A water swivel at 380 MPa tries to push its turning spindle out with 7.5 kN, and this part keeps it in; 300 are made a year. Datum: the swivel body's top face, z = 0. The body is 34 mm across there, with an M28×1 thread down to z -6.5, an undercut of 28.3 mm down to z -8.5 and below it a smooth chamber of 26.1 mm. In the chamber lies a thrust bearing whose upper ring, 13 mm inside and 26 outside, ends at z -10.5. The spindle passes through at 12 mm diameter. Its upper end needs a 6801 bearing, 21 mm outside and 5 wide, ending at z 3.5 and running true to the chamber, because a high-pressure seal sits further down. Assembly is from above, in a vice; water and garnet are about.

Everything here is round about one axis, so the nut is turned. I use 17-4PH bar bought already aged, which needs no heat treatment afterwards, and blacken it.

About 4.5 mm of thread engages. Where it would shear, the nut's thread fills about three quarters of each pitch. Over 0.75 × π × 27 × 4.5 = 286 mm² the 7.5 kN gives 26 MPa, so a fine, short thread is enough. The lower end presses on the bearing's ring between 18 and 25.5 mm, at about 30 MPa.

A thread doesn't centre well. Below it I leave a plain pilot of 26.08 mm that fits the 26.1 mm chamber and sets the upper bearing true. That bearing sits in a 21 mm seat, 5 mm deep, in the top.

A 34 mm flange stops on the body's face. It stands only 3.5 mm high, which is little for a spanner on flats, so two 3 mm holes take a pin spanner.

CAD program (FreeCAD, mm):

```python
"""Swivel nut. Its pilot in the body's chamber sets the upper bearing true to the seal's bore. The body's top face lies at z = 189.5 here."""

import math
import FreeCAD as App
import Part
from FreeCAD import Vector

CLAMP_Z = 179.5
CLAMP_T = 10
SWIVEL_NECK = 34
SWIVEL_TOP = CLAMP_Z + CLAMP_T
CHAMBER_D = 26.1
THRUST_Z = 170
THRUST_RING = 4.5
NUT_THREAD, NUT_Z, NUT_THREAD_Z, NUT_TOP = (28, 1), THRUST_Z + 2 * THRUST_RING, 182, 193
NUT_BORE, NUT_PILOT, NUT_HOLE, NUT_HOLE_R = 18, CHAMBER_D - 0.02, 3, 13.5
BEARINGS = {"708": (8, 12.5, 22, 7), "686": (6, 8.2, 13, 5), "6001": (12, 17.1, 28, 8), "6801": (12, 14.9, 21, 5)}  # ISO 15: bore, inner ring, outside, width
TIGHT = 0.008
BOTH = (-1, 1)
Z = Vector(0, 0, 1)


def holes(d, places, way, depth):
    return [Part.makeCylinder(d / 2, depth, at, way) for at in places]


def turned(*corners):
    """Half section of a turned piece, from (diameter, z) corners."""
    points = [Vector(d / 2, 0, z) for d, z in corners]
    return Part.Face(Part.makePolygon(points + points[:1]))


def relief(thread):
    """Depth on the diameter, and width, of a thread's relief."""
    return 1.5 * thread[1], thread[1] + 1


def stud(thread, shoulder, tip):
    """Corners of a male thread, from the relief at its shoulder to the chamfer at its tip."""
    d, (depth, width), way = thread[0], relief(thread), math.copysign(1, tip - shoulder)
    return [(d - depth, shoulder), (d - depth, shoulder + way * width), (d, shoulder + way * width), (d, tip - way * depth / 2), (d - depth, tip)]


_, _, outside, width = BEARINGS["6801"]
seat, screw = outside - TIGHT, stud(NUT_THREAD, SWIVEL_TOP, NUT_THREAD_Z)
section = turned((NUT_BORE, NUT_Z), (NUT_BORE, NUT_TOP - width), (seat, NUT_TOP - width), (seat, NUT_TOP), (SWIVEL_NECK - 2, NUT_TOP),
                 (SWIVEL_NECK, NUT_TOP - 1), (SWIVEL_NECK, SWIVEL_TOP), *screw, (NUT_PILOT, NUT_THREAD_Z), (NUT_PILOT, NUT_Z + 0.3), (NUT_PILOT - 0.6, NUT_Z))
part = section.revolve(Vector(0, 0, 0), Z, 360)
part = part.cut(holes(NUT_HOLE, [Vector(s * NUT_HOLE_R, 0, NUT_TOP) for s in BOTH], Vector(0, 0, -1), 2.5))  # for a pin spanner

result = part
Part.show(result)
```
